One worm closes both jaws of a small gripper, and it must hold them shut with the motor off.

Datum: midway between its two wheels, positive toward the fingertips. The wheels have 19 teeth, module 0.8, for a single-start right-hand worm of 5 degree lead, and sit 12.2 mm to either side. Behind, a 6 mm bore in the gripper's spindle runs from -36 to -10. The motor's pilot fills it up to -35. Into it reaches the motor's hexagon shaft, 2.96 mm across, which runs from -34.8 to -30 and must take no thrust. A plain bronze washer 6 x 10 x 1 with a PTFE face lies on the spindle's end. In front, a phosphor bronze block from 10 to 16 has a 3 mm hole. The side plates leave 11.6 mm across up to 6, and 8.4 mm beyond.

The motor gives 1.2 N m. The jaws push the worm along its axis with up to 1.3 kN, either way. Water must not pass along the bore to the motor. 120 a year.

A 5 degree lead locks by friction, so thread and wheels hold the grip. The thread is 9.2 mm on its pitch line and 9 mm long. The rest of the shape handles thrust.

When closing, the 6.9 mm neck bears on the front block: 1,300/30 = 43 MPa, at slow speed. When opening, a 9.8 mm collar runs on the washer at about 28 MPa. The socket's hexagon ends 0.7 mm beyond the motor's shaft, which therefore gives torque alone.

Behind the collar a 5.95 mm shank runs in the spindle, and a 2.95 mm journal runs in the block. An O-ring in the shank keeps water from the motor. Its groove, 4.35 mm at the floor, is the weakest section in torsion, with 16 × 1,200/(π × 4.35³) = 74 MPa.

I choose 420 stainless because it hardens and resists rust. The worm is turned and threaded against the tailstock, its socket drilled and broached, then hardened and ground where it runs. A socket that ended flat at 4.7 mm would leave the broach no room for its chips, so a pilot hole runs 7 mm deep from the shank's end, 2.3 mm past the hexagon. At 3.1 mm it is 0.1 mm wider than the hexagon's flats, so that the broach cuts the corners alone.

The part in FreeCAD (millimetres):

```python
"""Small worm."""

import math
import FreeCAD as App
import Part
from FreeCAD import Vector

MODULE, STARTS, LEAD = 0.8, 1, 5
PRESSURE_ANGLE = 20
PIVOT, NOSE_END, BRIDGE = 426, 416, (436, 442)
JOURNAL, SHANK = 3, 6


def sin(a):
    return math.sin(math.radians(a))


def cos(a):
    return math.cos(math.radians(a))


def tan(a):
    return math.tan(math.radians(a))


def polar(r, a, z=0):
    return Vector(r * cos(a), r * sin(a), z)


def hexagon(across, z):
    points = [polar(across / cos(30) / 2, 60 * k, z) for k in range(6)]
    return Part.Face(Part.makePolygon(points + points[:1]))


def spin(points):
    """Revolves a section of (diameter, z) about z."""
    corners = [Vector(d / 2, 0, z) for d, z in points]
    face = Part.Face(Part.makePolygon(corners + corners[:1]))
    return face.revolve(Vector(0, 0, 0), Vector(0, 0, 1), 360)


def twisted(root, tip, half, twist, start, end):
    """A tooth between two levels; half gives half its angle at a radius. At z = 0 it points along +x."""
    radii = [root + (tip - root) * k / 7 for k in range(8)]
    low, high = Part.BSplineCurve(), Part.BSplineCurve()
    low.interpolate([polar(q, -half(q)) for q in radii])
    high.interpolate([polar(q, half(q)) for q in reversed(radii)])
    section = Part.Wire([
        low.toShape(),
        Part.Arc(polar(tip, -half(tip)), polar(tip, 0), polar(tip, half(tip))).toShape(),
        high.toShape(),
        Part.Arc(polar(root, half(root)), polar(root, 180), polar(root, 360 - half(root))).toShape(),
    ])
    section.Placement = App.Placement(Vector(0, 0, start), App.Rotation(Vector(0, 0, 1), twist * start))

    spine = Part.Wire([Part.makeLine(Vector(0, 0, start), Vector(0, 0, end))])
    helix = Part.makeHelix(360 / twist, end - start, 1)
    helix.translate(Vector(0, 0, start))
    sweep = Part.BRepOffsetAPI.MakePipeShell(spine)
    sweep.setAuxiliarySpine(helix, True, 0)
    sweep.add(section)
    sweep.build()
    sweep.makeSolid()
    return sweep.shape()


worm_d = MODULE * STARTS / sin(LEAD)
worm_root = worm_d - 2.5 * MODULE
worm_lead = round(math.pi * MODULE * STARTS / cos(LEAD), 3)


def worm_thread(length):
    """Right-handed, with flanks that are straight in a plane through the axis."""
    r, twist = worm_d / 2, 360 / worm_lead

    def half(q):
        return 90 / STARTS - (q - r) * tan(PRESSURE_ANGLE) * twist

    return twisted(worm_root / 2, r + MODULE, half, twist, -length / 2, length / 2)


def groove(d, floor, z, width):
    return [(d, z - width / 2), (floor, z - width / 2), (floor, z + width / 2), (d, z + width / 2)]


GRIP_MOTOR_FACE = 390
GRIP_MOTOR_REACH = 6
GRIP_DRIVE = 3  # the hexagon of the grip motor's shaft
SHANK_PLAY = 0.05
WORM_RING = (4, 1, 4.35, 1.3)  # an O-ring seals each shank, squeezed by 17 %: bore, cord, the groove's floor and width
BACK_THRUST, SOCKET_PLAY = (10, 1, 1.2), 0.7  # the socket's hexagon ends so far beyond the motor's shaft
BROACH_PILOT = (3.1, 7)  # drilled before the hexagon is broached, and deeper, for the chips: diameter and depth

grip_thread_l = round(11 * MODULE)
worm_ring_z = NOSE_END - PIVOT - 5.8
(_, _, floor, width), (collar_d, collar_gap, collar_t), (pilot, depth) = WORM_RING, BACK_THRUST, BROACH_PILOT

# The diameter and both ends of the shank on which a worm runs in its spindle.
shank, start, shoulder = SHANK - SHANK_PLAY, GRIP_MOTOR_FACE + 2 - PIVOT, NOSE_END + collar_gap - PIVOT + 0.1
# The same of its journal in the bridge.
journal, bridge, end = JOURNAL - SHANK_PLAY, BRIDGE[0] - PIVOT - 0.1, BRIDGE[1] - PIVOT
neck = worm_root - 0.3
socket_end = GRIP_MOTOR_FACE + GRIP_MOTOR_REACH + SOCKET_PLAY - PIVOT
chamfer = 0.3

worm = spin([
    (0, start), (shank - 2 * chamfer, start), (shank, start + chamfer),
    *groove(shank, floor, worm_ring_z, width),
    (shank, shoulder), (collar_d - 0.2, shoulder), (collar_d - 0.2, shoulder + collar_t), (neck, shoulder + collar_t),
    (neck, bridge), (journal, bridge), (journal, end - chamfer), (journal - 2 * chamfer, end), (0, end),
])
worm = worm.fuse(worm_thread(grip_thread_l))
worm = worm.cut(Part.makeCylinder(pilot / 2, depth, Vector(0, 0, start)))
worm = worm.cut(hexagon(GRIP_DRIVE, start).extrude(Vector(0, 0, socket_end - start)))

result = worm
Part.show(result)
```
